A rail cart hangs each wheel axle in two bearing housings under its frame; 240 a year are needed. The frame's seat, with its shims, lies 70 mm above the axle line, with M16 threads 88 mm either side of it. Shoulders 226 mm apart close the seat's ends, and a jack screw in each bears on an end of the housing's foot. The housing must be able to shift 2 mm either way along that line of bolts. Measured from the face toward the wheel, a 50 x 90 x 23 mm bearing starts at 20 mm, and a 58 x 80 x 8 mm seal lies at 6 mm. A 124 mm cover closes the far side at 60 mm, with a 90 mm spigot and four M8 screws on a 107 mm circle. The wheel pushes each housing up with 8.5 kN. The bearing is greased through a groove in its outer ring, from below, by an M6 x 1 nipple. Halls are dusty.

A round body with a long foot, 240 times a year, suits a sand casting in ductile iron, which also takes knocks better than grey iron. It draws along the bore with 1.2 degrees of draft, round a core. The cover face and the foot carry stock for machining.

The foot is milled first and the bore set from it, because the 70 mm between them fixes the wheel's height. The foot is 220 mm long, and 22 mm thick where it is spot faced for the bolts; elsewhere it is 24 to 25 mm thick. Its 20 mm holes give the M16 bolts the 2 mm of shift.

One stepped bore does the sealing and locating: a 6 mm lip with a 62 mm hole, the 80 mm seal seat, then the 90 mm bearing seat, open toward the cover. All of it is bored from one side. The seal's rubber is up to 0.35 mm larger than its seat, and a sharp corner at the seat's mouth can shave it as it is pressed in; so a lead-in 1 mm deep, at 20 degrees to the bore, opens that mouth to 80.7 mm.

The load goes from the bearing straight up through 25 mm of iron into the seat, so the bolts do not carry it. A hole opposite the foot, tapped M6 x 1 for the nipple and drawn as a plain 6 mm hole, leads grease to the groove.

The model, in FreeCAD:

```python
"""Housing. The origin lies on the axle line, in the face toward the wheel; z runs along the bore to the cover, and x points up to the frame's seat."""

import math
import FreeCAD as App
import Part
from FreeCAD import Vector

BEAM_Z = 362
BEARER = (60, 100, 5)
BEARER_Z = BEAM_Z - BEARER[1]
PAD_T = 20
PAD_Z = BEARER_Z - PAD_T
FLANGE_D = 340
AXLE_Z = FLANGE_D / 2
BEARING_D = 90
BEARING_W = 23
SEAL = (58, 80, 8)
HOUSING_W = 60
HOUSING_R = 65
HOUSING_LIP = (62, 6)
HOUSING_SEAT = 20
SHIM_T = 2  # picked from 0.5 to 4 when the wheels are levelled
CENTRE_H = PAD_Z - SHIM_T - AXLE_Z
FOOT_L, FOOT_T, FOOT_PITCH, FOOT_HOLE, SPOT_D = 220, 22, 176, 20, 36  # the holes let a housing shift 2 each way
NIPPLE_AT, NIPPLE_SPOT = Vector(2 - HOUSING_R, 0, HOUSING_SEAT + BEARING_W / 2), 14
COVER_PCD = 107
X = Vector(1, 0, 0)
Z = Vector(0, 0, 1)


def block(xs, ys, zs):
    """A box between the given limits."""
    return Part.makeBox(xs[1] - xs[0], ys[1] - ys[0], zs[1] - zs[0], Vector(xs[0], ys[0], zs[0]))


def peg(d, start, way, length):
    """A cylinder from a point along a direction."""
    return Part.makeCylinder(d / 2, length, start, way)


def grid(pitch_x, pitch_y, centre=(0, 0)):
    """The corners of a rectangle, or the two ends of a line."""
    return sorted({(centre[0] + a * pitch_x / 2, centre[1] + b * pitch_y / 2) for a in (-1, 1) for b in (-1, 1)})


def circle_of(pcd):
    """Four places on a pitch circle, at 45 degrees to the axes."""
    return grid(pcd / math.sqrt(2), pcd / math.sqrt(2))


def turned(profile):
    """Revolves (diameter, z) points about Z."""
    points = [Vector(d / 2, 0, z) for d, z in profile]
    return Part.Face(Part.makePolygon(points + points[:1])).revolve(Vector(0, 0, 0), Z, 360)


def tapped(d, pitch, start, way, depth):
    """A blind tapped hole: the thread, and the tap drill's run-out and point."""
    core, drilled = round(d - pitch + 0.01, 1), depth + 3 * pitch
    thread = peg(d, start, way, depth)
    run_out = peg(core, start + way * depth, way, drilled - depth)
    point = Part.makeCone(core / 2, 0, 0.3 * core, start + way * drilled, way)
    return thread.multiFuse([run_out, point])


CAST_STOCK, DRAFT = 3, 1.2


def casting_outline(z, inset):
    """The casting's outline at a height, drawn in by the draft."""
    foot, end = CENTRE_H - FOOT_T - CAST_STOCK + inset, FOOT_L / 2 + CAST_STOCK - inset
    top, r = CENTRE_H + CAST_STOCK - inset, HOUSING_R - inset
    fillet = 6 + inset
    cx, cy = foot - fillet, r + fillet
    q = fillet / math.sqrt(2)

    def line(a, b):
        return Part.LineSegment(Vector(*a, z), Vector(*b, z)).toShape()

    def arc(a, b, c):
        return Part.Arc(Vector(*a, z), Vector(*b, z), Vector(*c, z)).toShape()

    return Part.Wire([
        arc((0, r), (-r, 0), (0, -r)),
        line((0, -r), (cx, -r)),
        arc((cx, -r), (cx + q, q - cy), (foot, -cy)),
        line((foot, -cy), (foot, -end)),
        line((foot, -end), (top, -end)),
        line((top, -end), (top, end)),
        line((top, end), (foot, end)),
        line((foot, end), (foot, cy)),
        arc((foot, cy), (cx + q, cy - q), (cx, r)),
        line((cx, r), (0, r)),
    ])


def housing_casting():
    """The outside of the housing as poured, with stock on its cover face and round its foot; it draws along the bore. The core's hollow is not drawn."""
    height = HOUSING_W + CAST_STOCK
    inset = height * math.tan(math.radians(DRAFT))
    return Part.makeLoft([casting_outline(height, 0), casting_outline(0, inset)], True, True)


SEAL_LEAD = 1  # depth of the lead-in at the seal seat's mouth, at 20 degrees to the bore
SEAL_MOUTH = SEAL[0] + 2 * SEAL_LEAD * math.tan(math.radians(20)) if False else SEAL[1] + 2 * SEAL_LEAD * math.tan(math.radians(20))
HOUSING_BORE = [(0, 0), (HOUSING_LIP[0], 0), HOUSING_LIP, (SEAL[1], HOUSING_LIP[1]), (SEAL[1], HOUSING_SEAT - SEAL_LEAD), (SEAL_MOUTH, HOUSING_SEAT), (BEARING_D, HOUSING_SEAT), (BEARING_D, HOUSING_W - 1), (BEARING_D + 2, HOUSING_W), (0, HOUSING_W)]
COVER_THREAD = 18

casting = housing_casting()
housing = casting.common(block((-HOUSING_R - 1, CENTRE_H), (-FOOT_L / 2, FOOT_L / 2), (0, HOUSING_W)))
housing = housing.cut(turned(HOUSING_BORE))
for side in (-1, 1):
    seat = Vector(CENTRE_H - FOOT_T, side * FOOT_PITCH / 2, HOUSING_W / 2)
    housing = housing.cut(peg(FOOT_HOLE, seat, X, FOOT_T))
    housing = housing.cut(peg(SPOT_D, seat, -X, 10))
for x, y in circle_of(COVER_PCD):
    housing = housing.cut(tapped(8, 1.25, Vector(x, y, HOUSING_W), -Z, COVER_THREAD))
housing = housing.cut(peg(NIPPLE_SPOT, NIPPLE_AT, -X, 5))
housing = housing.cut(peg(6, NIPPLE_AT, X, HOUSING_R / 2))

result = housing
Part.show(result)
```
